The oar blades of our toy boat go round with a crankshaft and push the water aft. One design must serve both sides; we need 4,000 a year.

Each is glued to the end of a 1.5 mm round wire. Datum: the shaft's axis and the boat's centre line. The blade begins 60.4 mm out and 16.6 mm off the axis, and runs on outward at 27.5° to the axis. The wire can reach 12 mm into it. The blade's width lies in the plane of wire and axis.

The water's surface is 29 mm below the axis. To fit the box, nothing may pass 65 mm from the axis or 135 mm from the centre line. The drive gives 4.7 mN·m at most. A child may lift the 97 g boat by the blade's tip. Sun and fresh water all summer.

A spoon 65 mm long and 30 mm wide reaches 52 mm from the axis, so it dips 23 mm and stays inside both limits. It is widest two thirds of the way out, where it is in the water.

ASA is chosen because it keeps its colour and toughness in sunlight, and at 4,000 a year a small two-plate mould makes sense. The wall is 1.4 mm. The bowl is nearly 4 mm deep inside, and its curve stiffens that thin wall.

The wire lies in a half-round groove, 1.6 mm wide and 12 mm long, in a 3.6 mm rib on the neck. Because the groove is open on the hollow side, the mould needs no slide or core pin, and the builder can see the glue. The blade is symmetrical, so turning it over serves the other side.

This seat is the weak point. Lifting by the tip peels at it with 0.95 x 59 = 56 N·mm, about 1.6 MPa over 1.5 x 12 mm of glue, which has to be tested.

The model, in OpenSCAD:

```openscad
// Blade. A spoon along X, hollow upward, with its rim at z = 0 and a half-round cradle for the wire.
//
// The origin is on the wire's centre line where the blade begins, 60.4 mm out and 16.6 mm off the shaft's axis; X runs outward along the wire.

$fn = 96;
eps = 0.01;

GLUE_PLAY = 0.1;  // the groove is this much wider than the wire, and longer than its lap
WIRE_D = 1.5;
BLADE_LAP = 12;  // the round wire is glued into the blade's neck
BLADE_ROWS = [[0, 2.5], [10, 4.4], [22, 9], [33, 13], [43, 14.8], [52.5, 13], [59, 9], [65, 0]];
BLADE_OVERRUN = [2, -0.7];  // the bowl's curve runs on past both ends, and closes beyond the tip
BLADE_DISH = 26;  // the bowl is turned about a line BLADE_DISH above its edge
BLADE_RIM = 1.25;
BLADE_WALL = 1.4;
CRADLE_D = 3.6;  // the rib on the neck that holds the wire

spine = BLADE_DISH - BLADE_RIM;
past = BLADE_OVERRUN[0];
closing = BLADE_OVERRUN[1];
last = len(BLADE_ROWS) - 1;
length = BLADE_ROWS[last][0];
radii = concat(
    [for (row = BLADE_ROWS) [norm([row[1], BLADE_DISH]), row[0]]],
    [[BLADE_DISH + closing, length + past]]
);  // [radius, x]
bowl_angle = 80;  // the part of the turn that holds the whole blade

// Running chord length at each point
function knots(p, i = 0, t = 0) =
    i == len(p) - 1 ? [t] : concat([t], knots(p, i + 1, t + norm(p[i + 1] - p[i])));

// Slope at the first of four points, of the cubic through them
function end_slope(p, t) =
    let (s = [for (j = [1:3])
        let (k = j % 3 + 1, l = (j + 1) % 3 + 1)
        (p[j] - p[0]) / (t[j] - t[0])
            * ((t[0] - t[k]) * (t[0] - t[l]) / ((t[j] - t[k]) * (t[j] - t[l])))])
    s[0] + s[1] + s[2];

// Slopes from point i on that keep the curvature continuous
function slopes(p, t, end, a, b = 0, i = 1) =
    i == len(p) - 1 ? [end] :
    let (
        h0 = t[i] - t[i - 1],
        h1 = t[i + 1] - t[i],
        w = 2 * (h0 + h1) - h1 * b,
        c = (3 * (h1 / h0 * (p[i] - p[i - 1]) + h0 / h1 * (p[i + 1] - p[i])) - h1 * a) / w,
        d = h0 / w,
        next = slopes(p, t, end, c, d, i + 1)
    )
    concat([c - d * next[0]], next);

// Smooth cubic curve through the points p
function spline(p, steps) =
    let (
        n = len(p) - 1,
        t = knots(p),
        start = end_slope(p, t),
        end = end_slope([for (i = [0:3]) p[n - i]], [for (i = [0:3]) t[n - i]]),
        m = concat([start], slopes(p, t, end, start))
    )
    concat(
        [for (i = [0:n - 1], j = [0:steps - 1])
            let (u = j / steps, v = 1 - u, h = t[i + 1] - t[i])
            p[i] * ((1 + 2 * u) * v * v) + p[i + 1] * (u * u * (3 - 2 * u))
                + (m[i] * (u * v * v) - m[i + 1] * (u * u * v)) * h],
        [p[n]]
    );

module outline() {
    polygon(spline(concat(
        BLADE_ROWS,
        [for (i = [last - 1:-1:0]) [BLADE_ROWS[i][0], -BLADE_ROWS[i][1]]]
    ), 24));
}

module bowl() {
    back = spline(concat([[radii[0][0], -past]], radii), 12);
    translate([0, 0, spine])
        rotate([0, 90, 0])
            rotate(-bowl_angle / 2)
                rotate_extrude(angle = bowl_angle, $fn = 270)
                    polygon(concat(
                        back,
                        [for (i = [len(back) - 1:-1:0]) back[i] - [BLADE_WALL, 0]]
                    ));
}

module cradle() {
    r = CRADLE_D / 2;
    rotate([0, 90, 0])
        rotate(-90)
            rotate_extrude(angle = 180)
                polygon(concat(
                    [[0, 0], [r, 0]],
                    [for (a = [0:5:90]) [r * cos(a), BLADE_LAP + r * sin(a)]]
                ));
}

difference() {
    union() {
        intersection() {
            translate([0, 0, -BLADE_DISH / 2])
                linear_extrude(BLADE_DISH / 2)
                    outline();
            bowl();
        }
        cradle();
    }
    translate([-eps, 0, 0])
        rotate([0, 90, 0])
            cylinder(d = WIRE_D + GLUE_PLAY, h = BLADE_LAP + GLUE_PLAY + eps);
}
```
